The needle case of an embroidery machine hangs on a rail and slides 210 mm sideways to change colour. Its foot must not swing, or the needle leaves the hook.

- Datum: needle axis at cloth level. X right, Y rear, Z up.
- The case carries a plastic strip along X: Y 11 to 21 from Z 75 to 85, with a lip below it, Y 17 to 21, down to Z 68. With the first needle at work, strip and lip run from X -10 to 220; the colour change takes them up to 210 mm to the left.
- Mounting face: Z 84, facing down, with M4 threads at (-20, 27.5) and (15, 27.5). It is the underside of a block, X -27 to 22, whose front stands at Y 21.25. A wall stands behind it at Y 33.
- Hold the lip both ways in Y, with less than 0.1 mm of play.
- Adjustable by 0.5 mm either way in Y, to set the gap between needle and hook.
- Load: about 50 N toward the rear.
- Room: Y 11 to 33, Z 60 to 84.
- 150 a year.

A groove holds the lip in both directions with one part. I mill it from 6061-T6, 49 mm long, so that the lip stays engaged at both ends of the colour change. Hard anodising gives the sliding plastic a hard wall.

The groove is 4.08 mm wide for the 4 mm lip. Above Z 74.5 the front is cut away, which lets the thicker strip pass.

Setting the needle gap needs movement in Y. The two holes are 5 mm for M4 screws, which gives 0.5 mm each way, and the back stops 0.6 mm short of the wall so that the guide itself is free to travel. The case needs room too: toward the rear, the top 1 mm of its strip strikes a square edge on the block above the mounting face after 0.25 mm, half of the travel asked for. So I ask the block's designer for a 1.5 mm chamfer along the whole of its lower front edge, which clears the strip by 0.25 mm at the full 0.5 mm. The mounting face then begins at Y 22.75, still well in front of the screws, and the guide needs no change to suit. The screws enter from below, with heads sunk 7 mm, where they can be reached with the case in place.

The underside stays at Z 63, above the bottom of the allowed room.

The part in CadQuery (millimetres):

```python
"""Lower guide. The lip of the case's guide strip runs in its groove. It is set in Y, on wide holes, for the gap between needle and hook."""

import cadquery as cq

FACE_Y = 33
GUIDE_Z = (84, 188)
LOWER_GUIDE_Z = (75, 85)
CASE_BACK = 9
GUIDE_LIP_Y = (17, 21)
GUIDE_LIP_Z = 68
GUIDE_PLAY = 0.08

LOWER_GUIDE_SCREWS = [(-20, 27.5), (15, 27.5)]


def block(x, y, z):
    """A box between two limits on each axis."""
    return cq.Workplane("XY", origin=(x[0], y[0], z[0])).box(
        x[1] - x[0], y[1] - y[0], z[1] - z[0], centered=False
    )


def drill(d, span, centres):
    return (
        cq.Workplane("XY", origin=(0, 0, span[0]))
        .pushPoints(centres)
        .circle(d / 2)
        .extrude(span[1] - span[0])
    )


(front, back), low, top = GUIDE_LIP_Y, GUIDE_LIP_Z - 5, GUIDE_Z[0]

result = (
    block((-27, 22), (CASE_BACK + 3.5, FACE_Y - 0.6), (low, top))
    .edges("|Z")
    .fillet(1)
    .cut(block((-30, 25), (0, back), (LOWER_GUIDE_Z[0] - 0.5, top)))
    .cut(block((-30, 25), (front - GUIDE_PLAY, back), (GUIDE_LIP_Z - 0.5, top)))
    .cut(drill(8, (low, low + 7), LOWER_GUIDE_SCREWS))
    .cut(drill(5, (low + 7, top), LOWER_GUIDE_SCREWS))
)
```
